If somebody sits on the front edge of our towing robot, its chassis tips forward about a cross axis 50 mm above the floor. A laser scanner hangs under the nose, and its underside would hit the ground first. Design a foot that lands before it does. There is one on each side, so 300 a year.

The foot goes under a 3 mm steel plate whose underside is 22 mm above the floor, at a point 196 mm ahead of the tipping axis. Above the plate is a post with an M5 thread, 11 mm deep. A rubber safety edge runs round the plate's rim: its inner side passes 7.1 mm from the post's axis, and its underside is 19 mm above the floor and reaches 223 mm ahead of the tipping axis. The scanner's underside is 20 mm above the floor and reaches 241 mm ahead of the axis; keep about 2 mm of air under it and under the safety edge.

In normal driving the foot must clear the floor by at least 12 mm, for thresholds and ramps. A heavy sitter puts about 300 N on each foot, perhaps while the robot is still rolling. Hospital vinyl must not be scratched.

The height is a matter of leverage, since the scanner is further from the axis than the foot. A foot 5 mm high would land only after the scanner has touched. At 7 mm the chassis stops at 4.3 degrees with the scanner 2.1 mm and the safety edge 2.5 mm clear, and in normal driving 15 mm of air remain under the foot.

Acetal slides on vinyl without scratching and turns quickly from rod. A disc 14 mm across is enough, with a 0.5 mm chamfer round the sole so that it does not dig in while rolling. It leaves only 0.1 mm to the safety edge, less than the play in the screw holes, so the foot is pushed away from the rubber while its screw is tightened.

One M5 button-head screw holds it. The head lies in a recess 10 mm wide and 4 mm deep, so it stays 1.25 mm above the sole and steel never meets the floor. Below the head, 3 mm of acetal are clamped.

The foot lands tilted by those 4.3 degrees, so the front edge of its sole takes the 300 N first and will flatten a little. How much is to be tested.

The model, in build123d:

```python
"""Skid, drawn upside down: z = 0 lies against the steel plate, and the sole is at z = 7."""

from build123d import *

STANDS = (Align.CENTER, Align.CENTER, Align.MIN)
CLEAR = {3: 3.4, 4: 4.5, 5: 5.5, 6: 6.6, 8: 9, 10: 11}  # ISO 273, medium
LEAD_IN = 0.5
SKID, SKID_RECESS = (14, 7), (10, 4)

with BuildPart() as part:
    Cylinder(SKID[0] / 2, SKID[1], align=STANDS)
    chamfer(part.edges().group_by(Axis.Z)[-1], LEAD_IN)
    with Locations((0, 0, SKID[1])):
        CounterBoreHole(CLEAR[5] / 2, SKID_RECESS[0] / 2, SKID_RECESS[1])

result = part.part
```
